Background: the foot of a robot has a terminal box built into one bay of its welded base. This part closes the box from above, and comes off when the connectors are wired.

Requirements, measured from the robot's vertical axis:
- The inner wall is a drum of 426 mm outside diameter.
- The side walls are two upright ribs that rise above the lid and spread at 40° to each other. The clear width is 119.7 mm at 182 mm from the axis and 167.8 mm at 248 mm.
- The outer wall is a plate 8 mm thick and 167.8 mm wide, its inner face at 248 mm. Its top edge has two M4 threads, 80 mm apart, on the plate's middle line.
- Overhead, a ring plate of 486 mm outside diameter covers most of the bay, its underside 65 mm above the outer plate's top edge.
- Dust must stay out; sealant is allowed.
- It carries no load beyond a hand.
- The yearly need is 120.

Three of the four walls stand higher than the lid, so it has to come in from outside, under the ring plate, drop in between them and rest on the outer plate. A flat sheet does that. It is laser-cut from 3 mm S235, which stays flat between two screws, and then powder coated.

The outline follows the bay with 0.5 mm of play all round: an arc of 213.5 mm radius against the drum, two sides that spread with the ribs, and a short parallel stretch over the outer plate. The play lets a coated lid drop in between welded walls, and a bead of sealant fills it and beds the lid on the outer plate.

The two inner corners are cut off by 8 mm at 45°. The ribs are welded to the drum, and a fillet weld of 5 mm leg stands 3.5 mm out of each corner, where a sharp lid leaves only 0.7 mm and can't go down. The cuts leave about 3 mm between lid and weld for the sealant.

The outer edge stands 3 mm proud of the plate, so water and dust fall clear of the joint and, once the screws are out and the sealant is cut, a finger can lift the lid. Two 4.5 mm holes, 80 mm apart, take the M4 screws.

CAD program (CadQuery, mm):

```python
"""Socket lid."""

import math
import cadquery as cq

CLEAR = {4: 4.5, 5: 5.5, 6: 6.6, 8: 9, 10: 11, 12: 13.5, 14: 15.5, 16: 17.5}  # ISO 273, medium
DRUM_D = 426
RIB_T = 12
RIB_ANGLES = [10 + 40 * k for k in range(9)]
SOCKET_R = 248
SOCKET_PLATE_T = 8
LID_T = 3
LID_CORNER = 8  # clear of the welds between ribs and drum
LID_SCREWS = [(-40, 0), (40, 0)]
CLEAT_R = 182


def between_ribs(radius):
    """Half the clear width of a bay of the base."""
    half = math.pi / len(RIB_ANGLES)
    return radius * math.tan(half) - RIB_T / 2 / math.cos(half)


def make_socket_lid():
    """The origin is over the middle of the socket plate; y points outward."""
    middle, play = SOCKET_R + SOCKET_PLATE_T / 2, 0.5
    side = [
        (between_ribs(min(radius, SOCKET_R)) - play, radius - middle)
        for radius in (CLEAT_R, SOCKET_R, SOCKET_R + SOCKET_PLATE_T + LID_T)
    ]
    return (
        cq.Workplane("XY")
        .polyline(side + [(-x, y) for x, y in side[::-1]])
        .close()
        .extrude(LID_T)
        .pushPoints([(0, -middle)])
        .circle(DRUM_D / 2 + play)
        .cutBlind(LID_T)
        .pushPoints(LID_SCREWS)
        .circle(CLEAR[4] / 2)
        .cutBlind(LID_T)
        .edges("|Z")
        .edges("<Y")
        .chamfer(LID_CORNER)  # the two inner corners
    )


result = make_socket_lid()
```
